- Closes the gear room on each side of a robot's wrist and supports what turns there.
- Datum: the tilt axis on the fork's joint face; x toward the forearm, which begins at x = 122.
- Gears reach 14.8 mm out of the face: 82 mm across at x = 0, 31.8 mm at 54.4, 18.3 mm at 76.9. The middle gear's hub ends 15.6 mm out and needs an end stop.
- The middle gear's pin, 10 mm, stands 19.5 mm out; its outer end needs support for 1,500 N sideways.
- Thrust bearings 12 mm across, with a 0.5 mm shim, end 19.5 mm out at x = 0 and 76.9. They push outward with 300 and 180 N.
- The fork offers M3 threads at (22, ±41.2) and (104, ±24), and 4 mm dowels at (58, ±31).
- The fork's outline on the joint face is 104 mm high at x = 0, round in front, and narrows to 70 mm at the forearm.
- Grease inside, dust outside.
- The same part should fit left and right: 1,000 a year.

More than a lid, this is the outer bearing plate of the gear room. It is cast in A356 for low mass at the wrist and a rounded outside, then pocketed and bored from the joint face.

The pocket follows the gears: a 42 mm radius at the tilt axis running to 14 mm at the small gear. It is 15.8 mm deep, so the teeth clear its floor by 1 mm and the middle gear's hub by 0.2 mm.

In that floor a bore takes the pin's end. Some 2.9 mm of it bears, so 1,500 N makes 1,500/(10·2.9) = 52 N/mm², which the alloy stands. The two dowels carry that side force into the fork; the four M3 screws take the outward push of the thrust bearings.

Recesses, 3.7 mm deep, hold the thrust bearings and shims. Taking off the cover gives access to the shims with the rest assembled. A raised cap and a rib thicken the wall over them.

The shape is symmetrical about the x axis, so one casting fits both sides. It ends 0.3 mm short of the forearm.

The model, in build123d:

```python
"""Cheek cover."""

import math
from collections import namedtuple
from functools import cache
from types import SimpleNamespace as Sizes
from build123d import *

DRAFT = math.tan(math.radians(1.5))
STOCK = 3  # on cast faces that are machined
LEAD_IN = 0.5
SEAT = {20: 0.013, 120: 0.022}  # shafts of taper rollers up to a diameter: m5
BALL_SEAT = 0.005
THIN_SEAT = 0.011  # k5, at its top; the preload is set with the rings on their seats
TIGHT = 0.02
PITCH = {3: 0.5, 4: 0.7, 5: 0.8, 6: 1, 8: 1.25, 10: 1.5, 12: 1.75, 16: 1.5, 25: 1.5, 26: 1.5, 30: 1.5}
CLEARANCE = {3: 3.4, 4: 4.5, 5: 5.5, 6: 6.6, 8: 9, 12: 13.5, 16: 18.5}  # cap screws are 12.9; all screws take a thread locker that also seals
COUNTERBORE = {3: 6, 4: 8, 5: 10, 6: 11, 8: 15, 12: 20, 16: 34}
BALL_BEARING = {"6202": (15, 35, 11), "6000": (10, 26, 8), "6804": (20, 32, 7), "626": (6, 19, 6)}
THIN_BEARING = {"71816": (80, 100, 10), "71810": (50, 65, 7), "71806": (30, 42, 7)}  # angular contact, 25 degrees, in preloaded pairs back to back
TAPER_BEARING = {"32924": (120, 165, 29), "32916": (80, 110, 20), "30204": (20, 47, 15.25), "30202": (15, 35, 11.75)}  # ISO 355
THRUST_BEARING = {"F6-12M": (6, 12, 4.5), "F10-18M": (10, 18, 5.5)}  # grooved washers with caged balls
NEEDLE_BEARING = {"HK1010": (10, 14, 10), "HK1015": (10, 14, 15), "HK1210": (12, 16, 10)}
BEARING = BALL_BEARING | THIN_BEARING | TAPER_BEARING | NEEDLE_BEARING | THRUST_BEARING
SHIM = 0.5  # nominal; each is chosen or ground at assembly, for the bearings' preload and the bevels' backlash


class Teeth(namedtuple("Teeth", "module count low high shift", defaults=[0])):
    """A spur gear's teeth, from low to high along its axis."""
    pitch = property(lambda t: t.module * t.count)
    tip = property(lambda t: t.pitch + 2 * t.module * (1 + t.shift))
    root = property(lambda t: t.pitch - 2 * t.module * (1.25 - t.shift))


def centres(a, b):
    return (a.pitch + b.pitch) / 2


def polar(r, angle, about=(0, 0)):
    return about[0] + r * math.cos(math.radians(angle)), about[1] + r * math.sin(math.radians(angle))


def heading(a, b):
    return math.degrees(math.atan2(b[1] - a[1], b[0] - a[0]))


WRIST_LENGTH = 122
WRIST_D = 108
CHEEK_OUTER = 41
CHEEK_RADIUS = WRIST_D / 2
WRIST_SECTIONS = [(0, 65, 5.2), (8, 65, 5.1), (32, 65, 3.8), (58, 64.8, 2.7), (83, 63, 2.2), (104, 58, 2.05), (WRIST_LENGTH, CHEEK_RADIUS, 2)]
CHEEK_COVER = Sizes(pocket=15.8, cap=50, height=29, rib=(6, 3), seat=4, gap=0.3)  # rib: wide, high
CHEEK_WHEEL = {5: Teeth(1.25, 63, 41.5, 55.5, 0.3), 6: Teeth(1.25, 63, 43, 55.5, 0.3)}
CHEEK_PINION, IDLER = Teeth(1.25, 12, 41.2, 55.5, 0.3), Teeth(1.25, 24, 41.8, 55.8, -0.3)
IDLER_PIN = 30
IDLER_PIN_SEAT = 10.5
IDLER_X = centres(CHEEK_WHEEL[5], IDLER)
CROSS_X = IDLER_X + centres(IDLER, CHEEK_PINION)
CHEEK_SCREWS, CHEEK_DOWELS = [(x, side * y) for x, y in ((22, 41.2), (104, 24)) for side in (-1, 1)], [(58, -31), (58, 31)]
BEVEL_THRUST = "F6-12M"


def facing(turn):
    return lambda x=0, y=0, z=0: Pos(x, y, z) * turn


FLIP = Rot(180, 0, 0)
up, down = facing(Rot(0, 0, 0)), facing(FLIP)  # places whose z points that way


def outline(circles, inset=0):
    """The face inside the circles and their tangents, made smaller all round by inset."""
    normals = [heading(a, b) - math.degrees(math.acos(max(-1, min(1, (a[2] - b[2]) / math.dist(a[:2], b[:2])))))
               for a, b in zip(circles, circles[1:] + circles[:1])] if len(circles) > 1 else []
    if not normals:
        return Face(Wire.make_circle(circles[0][2] - inset, Plane(origin=circles[0][:2])))
    arcs = []
    for (x, y, r), start, end in zip(circles, normals[-1:] + normals, normals):
        sweep = (end - start) % 360 if r > 0 else -((start - end) % 360)
        radius = max(r - inset, min(r, 3)) if r > 0 else r - inset
        centre = polar((r - inset - radius) / max(math.cos(math.radians(sweep / 2)), 0.1), start + sweep / 2, (x, y))
        arcs.append([polar(radius, start + sweep * k / 2, centre) for k in range(3)])
    edges = []
    for arc, following in zip(arcs, arcs[1:] + arcs[:1]):
        edges.append(Edge.make_three_point_arc(*arc))
        if math.dist(arc[2], following[0]) > 1e-3:
            edges.append(Edge.make_line(arc[2], following[0]))
    return Face(Wire(edges))


def polygon(points):
    return Face(Wire.make_polygon([Vector(*p) for p in points]))


def drafted(at, circles, *levels, mode=Mode.ADD):
    """Lofts an outline straight through levels (height, inset) along the z of a place."""
    return loft([at * Pos(0, 0, height) * outline(circles, inset) for height, inset in levels], ruled=True, mode=mode)


def boss(at, circles, root, tip, inset=0, slope=DRAFT, mode=Mode.ADD):
    """An outline that narrows with its draft from root to tip."""
    return drafted(at, circles, (root, inset), (tip, inset + abs(tip - root) * slope), mode=mode)


def trim(point, normal, inset=0):
    """Takes off all that lies beyond a plane."""
    split(bisect_by=Plane(origin=point, z_dir=normal).offset(-inset), keep=Keep.BOTTOM)


Cut = namedtuple("Cut", "kind at size depth above rough", defaults=[0, 0])
DRILL_POINT = math.tan(math.radians(20)) / 2  # 140 degrees


def at_each(at, points, z=0):
    return [at * Pos(p[0], p[1], z) for p in points]


def cuts(kind, places, size, depth, above=0):
    return [Cut(kind, at, size, depth, above) for at in places]


def screw_holes(places, size, depth, above=0):
    """Clearance holes under screw heads, counterbored through what stands above."""
    return cuts("drill", places, CLEARANCE[size], depth + 1) + (cuts("spot", places, COUNTERBORE[size], 0, above) if above else [])


def pilot_of(cut):
    """Diameter and depth of the hole that is drilled for a cut."""
    if cut.kind == "tap":
        return round(cut.size - PITCH[cut.size], 2), cut.depth + 2 * PITCH[cut.size]
    return (round(cut.size - 0.2, 1), cut.depth + 1) if cut.kind == "ream" else (cut.size, cut.depth)


def machine(features):
    """Cuts a list of holes and pockets."""
    tools = []
    for cut in features:
        if cut.kind == "pocket":
            tools.append(cut.at * Solid.extrude(Pos(0, 0, cut.above) * outline(cut.size), (0, 0, -cut.above - cut.depth)))
            continue
        points = [(cut.size, cut.above), (cut.size, -cut.depth)]
        if cut.kind == "bore":
            points = [(cut.size + 2 * LEAD_IN, 0), (cut.size, -LEAD_IN), points[1]]
        d, depth = pilot_of(cut)
        if cut.kind in ("tap", "ream"):
            points += [(d, -cut.depth), (d, -depth)]
        point = d * DRILL_POINT if cut.kind in ("tap", "ream", "drill") and d < 20 else 0
        points = [(0, points[0][1]), *points, (0, -depth - point)]
        tools.append(cut.at * Solid.revolve(polygon([(d / 2, 0, z) for d, z in points]), 360, Axis.Z))
    add(tools, mode=Mode.SUBTRACT)


def seat_of(bearing):
    d = BEARING[bearing][0]
    if bearing in TAPER_BEARING:
        return d + next(over for largest, over in SEAT.items() if d <= largest)
    return d + (BALL_SEAT if bearing in BALL_BEARING else THIN_SEAT if bearing in THIN_BEARING else 0)


def width_of(bearing):
    return BEARING[bearing][2]


def wrist_section(x, half_width, fullness, steps=16):
    """The wrist's section on one side of its middle plane, with the draft from there."""
    points = []
    for k in range(steps + 1):
        c, s = polar(1, 180 * k / steps)
        size = (abs(c) ** fullness + abs(s) ** fullness) ** (-1 / fullness)
        out = half_width * s * size
        points.append((x, (CHEEK_RADIUS - out * DRAFT * (1 - x / WRIST_LENGTH)) * c * size, out))
    return Face(Wire([Edge.make_spline(points, parameters=list(range(steps + 1))), Edge.make_line(points[-1], points[0])]))


@cache
def wrist_half():
    """One side of the wrist's skin; z runs outward along the tilt axis, from the wrist's middle plane."""
    sections = [wrist_section(*sizes) for sizes in WRIST_SECTIONS]
    with BuildPart() as half:
        loft(sections)
        revolve(sections[0].split(Plane.ZX), Axis.Z, 180)
    return half.part


def cheek_cover_skin(stock=0):
    c, (wide, high) = CHEEK_COVER, CHEEK_COVER.rib
    with BuildPart() as cover:
        add(Pos(0, 0, -CHEEK_OUTER) * wrist_half())
        trim((0, 0, 0), (0, 0, -1))
        if stock:
            joint = cover.faces().sort_by(Axis.Z)[0]
            loft([joint, Pos(0, 0, -stock) * joint.scale(1 + 3 * stock * DRAFT / CHEEK_RADIUS, about=(0, 0, 0))], ruled=True)
        loft([polygon([(x, side * wide / 2, z + high) if top else (x, side * (wide / 2 + 0.5), z - high) for side, top in ((-1, 0), (1, 0), (1, 1), (-1, 1))])
              for x, z in [(x, half_width - CHEEK_OUTER) for x, half_width, _ in WRIST_SECTIONS]])
        boss(up(), [(0, 0, c.cap / 2)], c.pocket, c.height, slope=2 * DRAFT)
        fillet(cover.edges().group_by(Axis.Z)[-1], 1.5)
        trim((WRIST_LENGTH - c.gap, 0, 0), (1, 0, DRAFT))
    return cover.part


CHEEK_ROOM = [(0, 0, CHEEK_WHEEL[5].tip / 2 + 1), (CROSS_X, 0, 14)]


def cheek_cover_room():
    with BuildPart() as room:
        boss(up(), CHEEK_ROOM, -2 * STOCK, CHEEK_COVER.pocket - 1.5, inset=1.5)
    return room.part


def cheek_cover_cuts():
    seat, above = up(z=CHEEK_COVER.seat), CHEEK_COVER.pocket
    recess = CHEEK_PINION.high + width_of(BEVEL_THRUST) + SHIM - CHEEK_OUTER - CHEEK_COVER.pocket
    return [Cut("pocket", down(), CHEEK_ROOM, CHEEK_COVER.pocket), *cuts("ream", at_each(down(), CHEEK_DOWELS), 4.01, 5.5),
            Cut("bore", down(IDLER_X, 0, CHEEK_COVER.pocket), seat_of("HK1015") + TIGHT, IDLER_PIN - IDLER_PIN_SEAT - CHEEK_COVER.pocket + 0.3),
            *cuts("bore", [down(x, 0, CHEEK_COVER.pocket) for x in (0, CROSS_X)], BEARING[BEVEL_THRUST][1] + 0.2, recess),
            *screw_holes(at_each(seat, CHEEK_SCREWS), 3, CHEEK_COVER.seat, above)]


with BuildPart() as cover:
    add(cheek_cover_skin())
    add(cheek_cover_room(), mode=Mode.SUBTRACT)
    machine(cheek_cover_cuts())

result = cover.part
```
